Inside a robot's elbow, a small servo motor drives the forearm's roll through a toothed belt. This part holds the motor and steadies the cables that pass beside it. Origin on the motor's axis at its flange face; z points to the belt, y to the driven pulley.

- Motor: 60 mm square, 1.6 kg, pilot 50, four M5 on a 70 circle; screwed on from the motor's side
- Housing: four M5 threads at x ±36.5, y 4 and 21; these screws also go in from the motor's side
- Driven pulley's axis at y = 62; the belt is tensioned by moving the motor at least 3 mm along y
- Belt pull about 115 N at peak torque, plus its tension
- Four leads of 6 and 7 mm run along z behind the flange face, bundled round y = 58, held by two ties 4.8 wide and kept off the belt
- Motor and plate leave together through an opening 90 wide
- 300 a year

One sheet can do both jobs if part of it is bent, so I laser-cut 5 mm mild steel and fold it once. The thickness gives the motor's M5 screws six turns, tapped in a jig, and no nuts are needed in a cramped housing.

The plate is 62 mm wide round the motor and widens to 88 mm at the housing screws, which passes the 90 mm opening with 1 mm a side. The four slots are 9.5 × 5.5 along y and give 4 mm of belt adjustment.

From the upper edge a 22 mm wide tongue turns back beside the motor, away from the belt. Its outer face lies at y = 51, so the bundle rests on it at the right height. Two pairs of notches, 6 mm long and 3 mm deep, keep the ties from sliding. Zinc plating protects the cut edges.

The part in CadQuery (millimetres):

```python
"""J4 motor plate."""

import cadquery as cq

CLEAR = {3: 3.4, 4: 4.5, 5: 5.5, 6: 6.6, 8: 9, 10: 11, 12: 13.5, 16: 18}
M60 = dict(pilot=50, pcd=70, screw=5)  # AC servo motor 60 frame
MOTOR_PLATE = 5
J4_PLATE_SLOTS = [(side * 36.5, up) for side in (-1, 1) for up in (4, 21)]  # from the motor's axis
SLOT = 9.5
# its bent tongue carries the wrist's leads
HALF, WING, WING_FROM, TONGUE, KNEE, RADIUS, END = 31, 44, -5, 11, 41, 5, 40
TIES = (21, 32)
TIE_NOTCH = (6, 3)


def mirrored(half):
    return half + [(-x, y) for x, y in half[::-1]]


def j4_plate():
    """From under the motor to where the tongue's bend begins."""
    return (
        cq.Workplane("XY")
        .polyline(mirrored([(HALF, -HALF), (HALF, WING_FROM - 8), (WING, WING_FROM), (WING, HALF), (TONGUE, HALF), (TONGUE, KNEE)]))
        .close()
        .extrude(MOTOR_PLATE)
        .edges("|Z").edges("not >Y").fillet(4)
        .faces(">Z").workplane(origin=(0, 0, 0))
        .hole(M60["pilot"] + 0.3)
        .polarArray(M60["pcd"] / 2, 45, 360, 4)
        .hole(M60["screw"])
        .pushPoints(J4_PLATE_SLOTS)  # to tension the belt
        .slot2D(SLOT, CLEAR[5], 90)
        .cutThruAll()
    )


def j4_bend():
    return (
        cq.Workplane("XZ", origin=(0, KNEE, 0))
        .center(0, MOTOR_PLATE / 2)
        .rect(2 * TONGUE, MOTOR_PLATE)
        .revolve(90, (0, -RADIUS - MOTOR_PLATE / 2, 0), (-1, -RADIUS - MOTOR_PLATE / 2, 0))
    )


def j4_tongue():
    """y runs from the bend to the tip; the notches keep the cable ties in their places."""
    plane = cq.Plane(origin=(0, KNEE + RADIUS, -RADIUS), xDir=(1, 0, 0), normal=(0, 1, 0))
    length = END - RADIUS
    notches = (
        cq.Workplane(plane)
        .pushPoints([(side * TONGUE, along - RADIUS) for side in (-1, 1) for along in TIES])
        .rect(2 * TIE_NOTCH[1], TIE_NOTCH[0])
        .extrude(MOTOR_PLATE)
        .edges("|Y").fillet(0.5)
    )
    return (
        cq.Workplane(plane)
        .center(0, length / 2)
        .rect(2 * TONGUE, length)
        .extrude(MOTOR_PLATE)
        .edges("|Y").edges("<Z").fillet(3)
        .cut(notches)
    )


result = j4_plate().union(j4_bend()).union(j4_tongue())
```
